Microplates lie in a pocket 128.3 mm long but are only 127.76 long. Something at the rear must press each plate forward with 1 to 2 N, so that the wells always stand in the same place. Plates are dropped in from above by hand, many times a day.

Datum: an M2.5 threaded hole in a downward-facing surface under the holder. That surface is the roof of a groove 8.4 mm wide and 2.2 deep, which runs 5.5 mm forward of the hole. Rearward it opens into a slot through the rim, 11.2 wide, from 5.7 to 10.5 mm behind the hole. The pocket's rear face is 7.25 mm behind the hole. The plate's seat is 8.8 mm above the datum surface, and the rim's top 14.3. Nothing may stand above the rim. Saline splashes. 400 a year.

The force is small and the play is 0.54 mm, so a soft leaf is wanted. I use full-hard 301 spring strip, 8 mm wide and 0.15 thick, cut by laser and formed over a mandrel with 1 mm radii. Stainless stands the saline.

A flat foot with a 2.8 mm hole lies in the groove. The leaf then turns up by 113 degrees, so the leg leans 23 degrees forward and, left free, would stand 3.28 mm into the pocket, about 1 mm above the seat. Screwed down, it rests against the slot's front wall at the seat and stands 1.7 mm in. A plate of nominal length holds it 3.28 - 0.54 = 2.74 mm back from its free shape. Leg and free foot together give about 0.55 N/mm, hence 1.5 N.

Above the contact the leaf bends back by 47 degrees into a 3.5 mm ramp. A plate coming down slides along it instead of landing on an edge. The tip ends about 1 mm under the rim's top, and with the longest plate in place it stays about 0.25 mm clear of the slot's rear wall.

The 1.5 N is for a plate of nominal length. The leaf presses 5.5 mm from the middle of the plate's end, and away from the corners ANSI/SLAS 1 lets the length be off by 0.5 mm either way. A leaf of 0.25 mm strip that stands only 1.1 mm into the pocket has about 2.7 N/mm. Plates would push it back by 0.06 to 1.06 mm, and it would press with 0.2 to 2.9 N, which misses the 1 to 2 N by 0.8 N at the low end and by 0.9 N at the high one. That is why the strip is thin and its stroke long. Even the shortest plate, with 1.04 mm of play, lifts the leg off the wall. Plates hold it 2.24 to 3.24 mm back from its free shape. At 0.55 N/mm it presses with 1.2 to 1.8 N, with at most some 570 MPa in the strip. Full-hard 301 yields at about 960 MPa.

The part in OpenSCAD (millimetres):

```openscad
// Plate spring. A leaf that rises through the holder's rear rim. A plate slides down its ramp, and is pressed against the front rim; the origin is on the screw's axis at the foot's underside, 0.15 below the datum surface, and y points to the rear. Drawn in its free shape.

$fn = 96;
eps = 0.01;

LEAF_W = 8;
LEAF_T = 0.15;  // full-hard
LEAF_R = 1;
LEAF_TAIL = 3.5;
LEAF_RUNS = [[10, 113], [8.6, -47], [3.5, 0]];  // foot, leg and ramp; free, the leg would stand 3.28 into the pocket, and it presses plates up to 0.5 off nominal length with 1.2 to 1.8 N

CLIP_HOLE = 2.8;

function polar(r, degrees) = r * [cos(degrees), sin(degrees)];

function reversed(points) = [for (i = [len(points) - 1 : -1 : 0]) points[i]];

// One side of a bent strip, at height h above its underside; p and a are the position and heading at run k.
function strip_side(p, t, r, runs, h, a = 0, k = 0) =
    let (start = [p + polar(h, a + 90)])
    k == len(runs) ? start :
    let (
        length = runs[k][0],
        angle = runs[k][1],
        s = angle < 0 ? -90 : 90,
        radius = r + (angle > 0 ? t : 0),
        centre = p + polar(length, a) + polar(radius, a + s),
        n = ceil($fn * abs(angle) / 360),
        bend = [for (i = [0 : 1 : n - 1])
            centre + polar(radius - h * sign(s), a - s + angle * i / n)]
    )
    concat(start, bend,
        strip_side(centre + polar(radius, a + angle - s), t, r, runs, h, a + angle, k + 1));

// A strip seen on edge, t thick, that sets out to the right: runs of [straight length, bend that follows, positive upward].
module bent_strip(start, t, r, runs) {
    polygon(concat(
        strip_side(start, t, r, runs, 0),
        reversed(strip_side(start, t, r, runs, t))
    ));
}

module leaf() {
    difference() {
        // sketched in (y, z), heights along x
        rotate([90, 0, 90])
            linear_extrude(height = LEAF_W, center = true)
                bent_strip([-LEAF_TAIL, 0], LEAF_T, LEAF_R, LEAF_RUNS);

        translate([0, 0, -eps])
            cylinder(d = CLIP_HOLE, h = LEAF_T + 2 * eps);
    }
}

leaf();
```
